Where a pump's iron impeller turns inside its iron housing, a replaceable ring must limit leakage and survive a brief rub. The impeller's skirt is 73.5 across and turns at 3,500 rpm; it enters the ring endwise during assembly, partly blind. The housing has an 84 H7 seat, 12 deep, that ends at a shoulder. Up to 5 bar stands across the ring, in water at 5 to 60 °C with some grit. Each pump has two such places with the same sizes, so 3,000 rings are needed a year. A repair shop must be able to change them.

Phosphor bronze can touch turning iron without seizing, and it doesn't rust into its seat. The ring is turned from tube, with outside and bore in one chucking so that they run true.

Nothing but the fit holds it. The outside is 84.09 h7, which leaves 0.02 to 0.09 of interference in the H7 seat. Bronze grows more than iron, so warm water tightens it. A repair shop bores a worn ring out and presses in a new one.

The bore is turned to 74 and closes by up to 0.06 when pressed in. That leaves about 0.44 of play round the skirt: tight enough to limit leakage, with some room for the shaft to bend. At 12 long it fills the seat.

The two ends differ. One has 0.5 chamfers to start it in the seat. The other has a 30° lead-in, 1.5 deep, which guides the skirt in.

The model, in CadQuery:

```python
"""Wear ring."""

from math import radians, tan
import cadquery as cq

EDGE = 0.5
LEAD = 1.5
LEAD_RISE = LEAD * tan(radians(30))
RING_D, RING_BORE, RING_L, RING_GRIP = 84, 74, 12, 0.09  # wear rings, h7 in H7 seats: pressed in, they leave the skirts 0.44 of play

ring = (
    cq.Workplane("XY")
    .circle((RING_D + RING_GRIP) / 2)
    .circle(RING_BORE / 2)
    .extrude(RING_L)
    .faces("<Z")
    .edges()
    .chamfer(EDGE)
)

# leads the impeller's skirt in
lead = cq.Solid.makeCone(
    RING_BORE / 2, RING_BORE / 2 + LEAD_RISE, LEAD, pnt=cq.Vector(0, 0, RING_L - LEAD)
)
ring = ring.cut(cq.Workplane(obj=lead))

result = ring
```
